Design the steered wheel carrier for the front axle of a 1:14 truck. Left and right should be the same piece; 400 a year.

Origin: on the kingpin axis at axle height; x outward, y forward, z up.

It swings 30° each way in a fork with 27 mm of height between its jaws. The fork's back, 18 mm wide, is at x −12. The kingpins are two plain bushes, 5 mm outside, one above and one below, each clamped to the carrier by an M3 screw on the axis at z ±13.4.

A drive joint, 11 mm across, turns about the origin and reaches x 7.5. Its last pin goes in from the side when the carrier is in the fork, and the M2 set screw that locks it goes in through the upper kingpin's thread. Beyond it the wheel's stub axle, 6 mm thick, runs in two 6 x 10 x 3 ball bearings, at x 8 to 11 and 14 to 17. The wheel's hexagon starts at x 17.5, with a collar 7.4 mm across from x 17.2.

Steering rods pull with up to 53 N, at full lock, at x −2, y ±32: a tie rod behind on both sides, a drag link in front on the right. Their M3 screws stand upright, with the tie rod's ball under z −13.4 and the drag link's ball centred at z 2.1, on a post 8 mm high. A bump loads the wheel with 65 N at x 21.

A carrier that is alike fore and aft fits both sides, so I give it two steering arms, though the left one uses only the rear arm.

The body is a C, milled from 6061-T6. It is 26.8 mm high, 0.1 mm clear of each jaw. A slot of 13.6 mm, open inboard and to both sides, leaves the joint room to turn: its ears sweep a radius of about 6 mm. The cheeks are 6.6 mm thick, enough thread for the kingpin screws, and the holes go right through, so that the joint's set screw can pass. The inboard corners are rounded by 4 mm and swing 6.9 mm clear of the fork's back; the arms pass it by 2 mm at 30°.

The outer block, from x 8 to 17, has a bearing seat in each face with a lip of 9 mm bore between them. That puts the bearings as far apart as the block allows.

The arms are 4 mm thick and 7 mm wide and lie at the bottom, where the tie rod's ball meets them. A pull of 53 N square to the arm bends the root with 53 × 27 / 32.7 = 44 MPa. The drag link's ball, 13.5 mm above the middle of the front arm, also twists it, with 53 × 13.5 / (0.239 × 7 × 4²) = 27 MPa. Together they make √(44² + 3 × 27²) = 64 MPa, about a quarter of the 240 MPa at which 6061-T6 yields. The upright corners where the arms meet the body have a radius of 1.5 mm, that of a 3 mm end mill, which cannot cut them sharp; nothing stands in its way. The piece is anodised, with the seats masked.

CAD program (FreeCAD, mm):

```python
"""Knuckle."""

import math
import FreeCAD as App
import Part
from FreeCAD import Vector

LEAD = 0.3
RIM_WEB = 2.5
HEX_L = 6.5
FRONT_WHEEL_X = 83
KINGPIN_X = 62
STEER_ARM = (-2, 32)
FRONT_HUB_X = FRONT_WHEEL_X + RIM_WEB - HEX_L
PAD_Z = 17.6
X, Z = Vector(1, 0, 0), Vector(0, 0, 1)
SIDES = (-1, 1)


def face_of(runs):
    """The face inside lines (two points) and arcs (three)."""
    edges = [(Part.LineSegment if len(run) == 2 else Part.Arc)(*run).toShape() for run in runs]
    return Part.Face(Part.Wire(edges))


def outline(corners, z):
    """A face through the corners, each rounded by its radius."""
    points, ends = [Vector(x, y, z) for x, y, _ in corners], []
    for k, p in enumerate(points):
        r = corners[k][2]
        back = (points[k - 1] - p).normalize()
        on = (points[(k + 1) % len(points)] - p).normalize()
        half = back.getAngle(on) / 2
        reach, rise = r / math.tan(half), r / math.sin(half) - r
        ends.append([p + back * reach, p + (back + on).normalize() * rise, p + on * reach])
    runs = []
    for k, here in enumerate(ends):
        runs += [(ends[k - 1][-1], here[0]), here]
    return face_of(runs)


def slot(a, b, width, z):
    a, b = Vector(*a, z), Vector(*b, z)
    along = (b - a).normalize() * (width / 2)
    side = Vector(-along.y, along.x, 0)
    return face_of([
        (a - side, b - side),
        (b - side, b + along, b + side),
        (b + side, a + side),
        (a + side, a - along, a - side),
    ])


def seat(shape, mouth, floor, d):
    """Bores with a lead-in."""
    way = X if floor > mouth else -X
    start = Vector(mouth, 0, 0)
    shape = shape.cut(Part.makeCylinder(d / 2, abs(floor - mouth), start, way))
    return shape.cut(Part.makeCone(d / 2 + LEAD, d / 2, LEAD, start, way))


BEARINGS = {"MR105": (5, 10, 4), "MR106": (6, 10, 3)}
SEAT_FIT = 0.006  # within N7; it leaves the bearing its play
SEAT_D = BEARINGS["MR105"][1] - SEAT_FIT
HUB_BEARING_W = BEARINGS["MR106"][2]
HUB_LIP_D = 9
KNUCKLE_Z = PAD_Z - 4.2
STUB_HUB, STEER_ARM_T, ARM_ROOT_R = FRONT_HUB_X - KINGPIN_X, 4, 1.5

# The origin is on the kingpin, x outward
web = STUB_HUB - 9
part = outline([(-4.5, -4.5, 4), (web, -7.5, 3), (STUB_HUB, -7.5, 1), (STUB_HUB, 7.5, 1), (web, 7.5, 3), (-4.5, 4.5, 4)], -KNUCKLE_Z).extrude(Z * (2 * KNUCKLE_Z))
part = part.cut(Part.makeBox(web + 8, 16, 2 * 6.8, Vector(-8, -8, -6.8)))
arms = [slot((1, 0), (STEER_ARM[0], s * STEER_ARM[1]), 7, -KNUCKLE_Z).extrude(Z * STEER_ARM_T) for s in SIDES]
part = part.multiFuse(arms).removeSplitter()

# the arms' upright corners, for a 3 mm end mill
roots = [
    e for e in part.Edges
    if isinstance(e.Curve, (Part.Line, Part.LineSegment))
    and abs(e.BoundBox.ZLength - e.Length) < 1e-3
    and abs(e.CenterOfMass.z - (STEER_ARM_T / 2 - KNUCKLE_Z)) < 1e-3
    and abs(e.CenterOfMass.y) < 10
]
part = part.makeFillet(ARM_ROOT_R, roots)

for x, y in [(0, 0)] + [(STEER_ARM[0], s * STEER_ARM[1]) for s in SIDES]:
    part = part.cut(Part.makeCylinder(3 / 2, 2 * KNUCKLE_Z, Vector(x, y, -KNUCKLE_Z)))
part = part.cut(Part.makeCylinder(HUB_LIP_D / 2, STUB_HUB - web, Vector(web, 0, 0), X))
part = seat(part, web, web + HUB_BEARING_W, SEAT_D)
part = seat(part, STUB_HUB, STUB_HUB - HUB_BEARING_W, SEAT_D)

result = part.removeSplitter()
Part.show(result)
```
